Under the overhanging deck of a robot, a lidar looks out through a low slot. Close the slot's back, without hiding anything from the lidar.

Take the robot's middle as datum, front −y, heights from the ground. The lidar's axis is at (0, −236), and it scans 270 degrees, symmetric about the front. The wall stands on a sheet steel shelf at 250. Above it a lid lies at 296, which it must not touch. At y 60 it must run flush into the housing's side walls, whose outer faces are at x ±225; it is welded to shelf and housing, and painted white with them. Frame parts behind it reach forward to y −163 within x ±50. A half-round cable mouth of 25 mm radius, centred at x 0 on the lid's underside, comes through its front. No load. 300 a year.

The edges of a 270 degree scan run back at 45 degrees on each side, so the wall does too. Its nose is 100 mm wide at y −180, and from there both flanks stay parallel to the scan's edge, 4 mm behind it. The nose clears the frame parts by 15 mm.

It is one strip of 2 mm DC01, like the sheet that it is welded to, and 45 mm high, which leaves 1 mm under the lid. The nose gets two tight bends. At the shoulders the strip is rolled to R100 outside, so that it runs tangent into the side at about y 36, and the last 24 mm are straight for a flush butt joint with the housing.

A half-round notch of 25.5 mm radius gives the cable mouth 0.5 mm all round.

The part in CadQuery (millimetres):

```python
"""Slot wall."""

import math
import cadquery as cq

WIDTH = 450
SKIN = 2
SHELF_Z = 250
TOWER_Z = 296
SHELL_TOP = TOWER_Z - 1  # the shell carries no load
NOSE_X, NOSE_Y, BLEND, STEP_Y = 50, -180, 100, 60  # half the nose's width, its y, the shoulders' outside radius, the y of the wall's rear ends
SHOULDER_Y = NOSE_Y + WIDTH / 2 - NOSE_X
DUCT_R = 25


def block(inset):
    """The full block within the wall's outside face, drawn in by inset at the nose, shoulders and sides."""
    shift = inset * math.tan(math.radians(45) / 2)
    half = [
        (NOSE_X - shift, NOSE_Y + inset),
        (WIDTH / 2 - inset, SHOULDER_Y + shift),
        (WIDTH / 2 - inset, STEP_Y),
    ]
    line = [*[(-x, y) for x, y in reversed(half)], *half]
    return (
        cq.Workplane("XY", origin=(0, 0, SHELF_Z))
        .polyline(line)
        .close()
        .extrude(SHELL_TOP - SHELF_Z)
        .edges("|Z")
        .edges(">>Y[1]")  # the shoulders
        .fillet(BLEND - inset)
        .edges("|Z")
        .edges("<Y")  # the nose
        .fillet(2 * SKIN - inset)
    )


duct = (
    cq.Workplane("XZ", origin=(0, NOSE_Y, 0))
    .center(0, TOWER_Z)
    .circle((2 * DUCT_R + 1) / 2)
    .extrude(-SKIN)
)
wall = block(0).cut(block(SKIN)).cut(duct)

result = wall
```
